In a folding chair frame, this link ties the front leg to the frame on each side. On stairs the leg hangs free, and the link holds it up.

Distances along the link, from its frame pivot:
- 0: a bush of 12 outside, with a flange on one side and a disc spring on the other, 10 apart.
- 35: a sprung lock plunger with an M10 × 1 thread, fitted on the right side only.
- 48: a fixed round stop of radius 16, its centre 28.5 below the link's line. The open link rests on it.
- 154.4 and 173.4: an M5 and an M8 screw for the footrest.
- 208.4: an M8 bolt on which the leg turns by its own bush.

The leg pushes down with 370 N at its pivot. Both sides should be the same part: 800 a year, for outdoor use.

As long as it rests on the stop, this is a lever: 370 N acts 160 beyond it, which makes 59 N m. A bar 25 high and 10 thick has a modulus of 1,042 mm³, so that is 57 MPa in 6061-T6. The plunger's hole lies on the neutral line and nearer the pivot, where bending is lower.

The 12.5 half height also puts the lower edge exactly on the stop. The flank is straight there, so the stop needs no notch.

It is laser-cut from plate with round ends. Only the frame pivot is reamed to 12 for its bush, and the link is faced to suit the bush's length. The leg bolt and the M8 footrest screw get 8.5 holes, the M5 a 5.5. Two screws stop the footrest from turning. Every link gets the M10 × 1 thread, so left and right are one part.

The part in FreeCAD (millimetres):

```python
"""Lower link. X runs from the leg bolt's hole at the origin to the frame pivot at 208.4, so against the brief's distances."""

import math
import FreeCAD as App
import Part
from FreeCAD import Vector

CLEARANCE = {3: 3.4, 4: 4.5, 5: 5.5, 6: 6.6, 8: 8.5, 12: 12.5}
BAR = 10
BAR_WIDTH = 25
LEG_PIVOT = (-314, 170)
LINK_PIVOT = (-117, 238)
SEAT_LOCK_OFF = 35
FOOT_TUBE_OFF, FOOT_PIN_OFF = 35, 54  # along the link, from the leg


def bar_outline(length):
    """Two round ends and the straight flanks between them."""
    r = BAR_WIDTH / 2
    p = [Vector(0, r, 0), Vector(0, -r, 0), Vector(length, -r, 0), Vector(length, r, 0)]
    return Part.Face(Part.Wire([
        Part.Arc(p[0], Vector(-r, 0, 0), p[1]).toShape(),
        Part.LineSegment(p[1], p[2]).toShape(),
        Part.Arc(p[2], Vector(length + r, 0, 0), p[3]).toShape(),
        Part.LineSegment(p[3], p[0]).toShape(),
    ]))


def drill(shape, places, d):
    for x in places:
        shape = shape.cut(Part.makeCylinder(d / 2, BAR + 2, Vector(x, 0, -1)))
    return shape


def make_lower_link():
    length = math.dist(LEG_PIVOT, LINK_PIVOT)
    link = bar_outline(length).extrude(Vector(0, 0, BAR))
    link = drill(link, [0, FOOT_TUBE_OFF], CLEARANCE[8])
    link = drill(link, [FOOT_PIN_OFF], CLEARANCE[5])
    link = drill(link, [length - SEAT_LOCK_OFF], 10)  # M10 x 1; only the right link has a lock in it
    link = drill(link, [length], 12)
    return link


result = make_lower_link()
Part.show(result)
```
